A 96-well plate, 127.76 x 85.48 mm, must lie repeatably in a holder that users lift out of a washer and clean with ethanol; 1,500 holders a year. From the plate's centre, y rearward and z from the cradle's top face, the plate stands at z 11 and is pushed right and forward by three silicone studs, 6 mm across on 3 mm stems, at (-45.3, -47), (-45.3, 47) and (0, 66.5); the cradle offers a 6.15 mm hole at (57, -44), a slot of that width at (57, 77) and a channel from x -59 to 45, 19 mm deep and open at the front, between ledges that end at x -78 and 77. On the right ledge four screw heads, 5.7 mm across and 1.65 mm high, stand under the holder at x 66 and y -66, -58, 90 and 98. Eight pairs of tubes, 63 mm from first to last, are soaked in liquid at y 95, where the long tubes' tips come down to z 13.5 and the short ones' to z 17.5; raised, the long ones still hang at z 35, so the holder must leave forward, not straight up; the holder shakes at 15 Hz, and fingers must reach under the plate's long sides.

Pocket, trough, pegs and stud seats all have to keep their places to each other, so one moulding does it all. ABS at 1,500 a year justifies a two-plate mould; the shell is mostly 2.5 mm thick with drafted faces.

The pocket is 128.4 x 86.2 mm and 3 mm deep, shifted so that the plate touches its right and front walls. Relieved corners keep the plate's own corners from deciding the position, and a sloped rim leads it in. Notches 62 mm long open both long sides and run 4 mm under the plate's edge for the fingers.

The trough is 111 x 17 mm inside. Its floor at z 13 stays 0.5 mm below the lowest tips, and its rim at z 22 stands 4.5 mm above the short tubes' tips, so the liquid can cover both.

Two hollow, tapered pegs reach 5 mm down, about 5.95 mm across where the cradle holds them. A skirt with 1 mm of room on each side slides into the channel from the front and brings them sideways to within about 1 mm of their holes; fore and aft nothing guides them. The holder is slid in 6 to 12 mm up: the pegs need 5 mm to clear the ledges, and at 13 mm the trough's rim meets the raised tubes. Once its front edge is near the cradle's, the user lets it down onto the pegs and feels for the place where they drop in.

The model, in build123d:

```python
"""Plate nest, built from the brief's datum.

BAY_MID, PLATE_Y, WASH_Y, NEST_Y, PEGS and CHANNEL_X are places in the washer, where the plate's centre
lies at (-95, 88); CHANNEL_X is the outside of the channel, whose sheet is 2 mm thick.
"""

from build123d import *

UP = (0, 0, 1)
LOW, HIGH = (Align.CENTER, Align.CENTER, Align.MIN), (Align.CENTER, Align.CENTER, Align.MAX)
CUT = Mode.SUBTRACT
WALL = 2.5
DRAFT = 1
PLATE = (85.48, 127.76)
BAY_MID, PLATE_Y, WASH_Y = -95, 88, 183
POCKET, POCKET_DEEP = (86.2, 128.4), 3
POCKET_AT = ((PLATE[0] - POCKET[0]) / 2, (POCKET[1] - PLATE[1]) / 2)  # the plate lies against the right and front walls
PAD_D, PAD_STEM, PAD_SQUEEZE = 6, 3, 0.4  # three rubber studs push it there
PADS = [(PAD_SQUEEZE - (PLATE[0] + PAD_D) / 2, y) for y in (-47, 47)] + [(0, (PLATE[1] + PAD_D) / 2 - PAD_SQUEEZE)]
NEST_W, NEST_Y, NEST_H = 152, (15, 194), 14
TROUGH, TROUGH_H, TROUGH_FLOOR = (116, 22), 8, NEST_H - 1
PEGS = [(-38, 44), (-38, 165)]
CHANNEL_X = (-156, -48)


def at(point, out=UP, x_dir=None):
    """The place at a point whose z looks along out."""
    return Plane(point, x_dir=x_dir, z_dir=out).location


def holes(points, out, d, depth):
    """Holes into the face that looks along out."""
    with Locations(*[at(p, out) for p in points]):
        Cylinder(d / 2, depth, align=HIGH, mode=CUT)


def level(points, z, about=(0, 0)):
    return [(about[0] + x, about[1] + y, z) for x, y in points]


def drafted(xs, ys, zs, taper=DRAFT, r=0):
    """A block that narrows from the first height to the second."""
    with BuildPart() as form:
        with BuildSketch(Plane.XY.offset(zs[0])) as plan:
            with Locations((sum(xs) / 2, sum(ys) / 2)):
                Rectangle(xs[1] - xs[0], ys[1] - ys[0])
            if r:
                fillet(plan.vertices(), r)
        extrude(amount=zs[1] - zs[0], taper=taper)
    return form.part


def span(size, middle=0):
    return middle - size / 2, middle + size / 2


def nest_form(inset=0):
    """The solid form of the nest, on z = 0 under the plate's middle; with an inset, the room beneath."""
    floor = NEST_H - POCKET_DEEP - inset
    with BuildPart() as form:
        add(drafted(span(NEST_W - 2 * inset), (NEST_Y[0] - PLATE_Y + inset, NEST_Y[1] - PLATE_Y - inset), (0, NEST_H - inset), r=6 - inset))
        add(Pos(POCKET_AT) * drafted(span(POCKET[0] + 2 * inset), span(POCKET[1] + 2 * inset), (floor, NEST_H), -DRAFT, inset), mode=CUT)
        with Locations(*level(PADS, floor)):
            Cone(PAD_D / 2 + 0.8 + inset, PAD_D / 2 + 1 + inset, POCKET_DEEP + inset, align=LOW, mode=CUT)
        for x in (-65, 65):  # finger notches
            add(drafted(span(52 + 2 * inset, x), span(62 + 2 * inset), (WALL - inset, NEST_H), -2, 2 + inset), mode=CUT)
        if not inset:
            add(Pos(POCKET_AT) * drafted(span(POCKET[0] + 1.8), span(POCKET[1] + 1.8), (NEST_H, NEST_H - 1.5), 35), mode=CUT)  # lead-in
            with Locations((*POCKET_AT, floor)), GridLocations(POCKET[0] - 1, POCKET[1] - 1, 2, 2):
                Cone(2, 2.2, POCKET_DEEP, align=LOW, mode=CUT)  # relieved corners
            y = WASH_Y - PLATE_Y - 0.5
            add(drafted(span(TROUGH[0]), span(TROUGH[1], y), (NEST_H, NEST_H + TROUGH_H), r=3))
            add(drafted(span(TROUGH[0] - 2 * WALL), span(TROUGH[1] - 2 * WALL, y), (TROUGH_FLOOR, NEST_H + TROUGH_H), -DRAFT, 1), mode=CUT)
    return form.part


xs, ys, root = (CHANNEL_X[0] + 3 - BAY_MID, CHANNEL_X[1] - 3 - BAY_MID), (-65, 80), NEST_H - WALL
pegs = level(PEGS, -5, (-BAY_MID, -PLATE_Y))
with BuildPart() as skirt:  # drops into the cradle's channel
    add(drafted(xs, ys, (root, -15), 0.6, 4))
    add(drafted((xs[0] + 2, xs[1] - 2), (ys[0] + 2, ys[1] - 2), (root, -15), -0.6, 2), mode=CUT)
    add(drafted(span(NEST_W), span(2 * NEST_W), (0, NEST_H), 0) - nest_form(WALL), mode=CUT)
with BuildPart() as nest:
    add(nest_form())
    add(nest_form(WALL), mode=CUT)
    add(skirt.part)
    holes(level(PADS, NEST_H - POCKET_DEEP), UP, PAD_STEM, WALL)
    with Locations(*pegs):
        Cone(2.93, 3.1, root + 5, align=LOW)
        Cone(1.7, 1.5, root + 5, align=LOW, mode=CUT)

result = nest.part
```
